This flange bolts a turbomolecular pump to the customer's vacuum chamber and closes the top of its casing. Depths are measured down from the inlet face.

- Port: ISO-F 250, 335 x 16 mm, twelve 11 mm holes on 310 mm, first at 15°, recess 261 x 4.5 mm.
- Splinter guard: a loose disc 252 mm across and 0.61 mm thick. On it stands a rib 8.5 mm high, whose ends reach 123 mm from the centre and need support under 100 N. Nothing may rise above the inlet face.
- A sprung ring of 3 mm wire, 255.6 mm outside, lies on the disc and holds it.
- Barrel: 304L, 236 mm bore, top at 16 mm, joined gas-tight without a further seal.
- Stator stack: its top ring, 207 to 229.8 mm across, lies at 23.8 mm and must be pressed down with 30 kN.
- Rotor: 204 mm across, up to 16 mm below the face.
- 1e-8 mbar, 80 °C bake; 400 a year.

All the interfaces are round and share one axis, so the flange is turned, and only the bolt holes are drilled. It is 304L like the barrel, to which it is welded. The bore and the seats are finished after welding.

The throat is 207 mm wide and clears the blade tips by 1.5 mm. A spigot reaches 7.8 mm into the barrel and presses on the stack with 30,000 / (π x (114.6² - 103.8²)) = 4.0 MPa.

The guard's ledge lies 9.5 mm deep. Disc and rib together are 9.1 mm high, so the rib stays 0.4 mm below the inlet face. The ledge starts at 240 mm diameter, which puts the last 3 mm of the rib at each end over solid metal. Below it a cone narrows to the throat over 4 mm. Without the cone, the cells outside the throat would lie on metal and pass no gas.

A groove 3.1 mm high and 1.6 mm deep takes half of the wire ring.

The model, in build123d:

```python
"""Inlet flange. Its axis is z, pointing up, with the inlet face at z = 340: a depth below that face is 340 - z."""

from collections import namedtuple
from math import cos, radians, sin
from build123d import *

PITCH = {3: 0.5, 4: 0.7, 5: 0.8, 6: 1, 8: 1.25}
CLEAR = {3: 3.4, 4: 4.5, 5: 5.5, 6: 6.6, 8: 9}
G14, G38, PIPE_PITCH = 13.16, 16.66, 1.337  # G1/4 and G3/8, ISO 228
CORE = {3: 2.5, 4: 3.3, 5: 4.2, 6: 5, 8: 6.8, G14: 11.8, G38: 15.081}
WIDE_SLIP = 0.1
BREAK = 0.3
HEIGHT, FLANGE_R, FLANGE_T, RECESS_R, RECESS_H, BOLT_R = 340, 167.5, 16, 130.5, 4.5, 155
BARREL_TOP = HEIGHT - FLANGE_T
BORE_R = 118
THROAT_R = 103.5
GUARD_Z = 330.5
GUARD_R = 126
GUARD_T = 0.61
SEAT_R = 120
RING_WIRE = 3
RING_R = 126.3
MOUTH_R, GROOVE_R, GROOVE_Z, GROOVE_TOP = GUARD_R + 0.2, RING_R + RING_WIRE / 2, GUARD_Z + GUARD_T, GUARD_Z + GUARD_T + RING_WIRE + 0.1
Row = namedtuple("Row", "h root n steep flat t fillet", defaults=[0])
ROTOR_TOP = 324
GAP = 1.2
ROWS = [Row(18, 44, 20, 60, 40, 2, 3),
        Row(9, 49, 28, 48, 28, 1.5, 3), Row(9, 52, 28, 44, 24, 1.5, 3), Row(5.5, 68, 40, 34, 22, 1.4, 2),
        *[Row(5.5, 75, 44, 26, 20, 1.4, 1.5)] * 4]  # the rotor's last four rows, whose blades overlap for compression
UPPER_VANES, MIDDLE_VANES = Row(10, 47, 24, 46, 24, 1.2), Row(6, 52, 36, 42, 23, 1.2)
SHEET_T = 0.61
SPACER_H = 11.4
RIMS = [UPPER_VANES.h] + [MIDDLE_VANES.h] * 2 + [SHEET_T] * 4
SPACER_Z = [ROTOR_TOP - ROWS[0].h - GAP - sum(RIMS[:k]) - k * SPACER_H for k in range(len(RIMS))]
STACK_TOP = SPACER_Z[0] + SPACER_H


def above(z):
    return Plane.XY.offset(z)


def circle_of(r, n, start=0):
    return [(r * cos(radians(start + 360 * k / n)), r * sin(radians(start + 360 * k / n))) for k in range(n)]


Holes = namedtuple("Holes", "face points d depth kind", defaults=["plain"])
FLANGE_HOLES = Holes(above(HEIGHT), circle_of(BOLT_R, 12, 15), 11, FLANGE_T)
FLANGE_PROFILE = (
    [(BORE_R - WIDE_SLIP - 2, STACK_TOP), (BORE_R - WIDE_SLIP, STACK_TOP + 2), (BORE_R - WIDE_SLIP, BARREL_TOP), (FLANGE_R - 0.5, BARREL_TOP),
     (FLANGE_R, BARREL_TOP + 0.5), (FLANGE_R, HEIGHT - 0.5), (FLANGE_R - 0.5, HEIGHT)],
    [(THROAT_R, STACK_TOP), (THROAT_R, GUARD_Z - 4), (SEAT_R, GUARD_Z), (MOUTH_R, GUARD_Z), (MOUTH_R, GROOVE_Z),
     (GROOVE_R, GROOVE_Z), (GROOVE_R, GROOVE_TOP), (MOUTH_R, GROOVE_TOP), (MOUTH_R, HEIGHT - RECESS_H),
     (RECESS_R, HEIGHT - RECESS_H), (RECESS_R, HEIGHT)])
DOWN = (Align.CENTER, Align.CENTER, Align.MAX)


def section(outside, inside):
    return Face(Wire.make_polygon([(r, 0, z) for r, z in outside + inside[::-1]]))


def drill(*patterns):
    for face, points, d, depth, kind in patterns:
        with Locations(face), Locations(*points):
            if kind == "sunk":
                CounterSinkHole(CLEAR[d] / 2, 1.12 * d, depth, 90)
            else:
                Cylinder(d / 2, depth, align=DOWN, mode=Mode.SUBTRACT)
            if kind == "pointed":
                with Locations((0, 0, -depth)):
                    Cone(0, d / 2, 0.3 * d, align=DOWN, mode=Mode.SUBTRACT)
            if kind == "tapped":
                Cylinder(CORE[d] / 2, depth + 3 * PITCH.get(d, PIPE_PITCH), align=DOWN, mode=Mode.SUBTRACT)


def eased(outside, inside):
    """The profile with its square outside corners broken."""
    loop, corners = outside + inside[::-1], []
    for before, here, after in zip(loop[-1:] + loop, loop, loop[1:] + loop):
        a, b = Vector(here) - Vector(before), Vector(after) - Vector(here)
        square = here[0] and min(a.length, b.length) > 3 * BREAK and a.normalized().cross(b.normalized()).Z > 0.99
        corners.append([(round(p.X, 4), round(p.Y, 4)) for p in (Vector(here) - a.normalized() * BREAK, Vector(here) + b.normalized() * BREAK)]
                       if square else [here])
    return sum(corners[:len(outside)], []), sum(corners[len(outside):], [])[::-1]


def turned(profile, *holes):
    with BuildPart() as piece:
        revolve(section(*eased(*profile)), Axis.Z)
        drill(*holes)
    return piece.part


result = turned(FLANGE_PROFILE, FLANGE_HOLES)
```
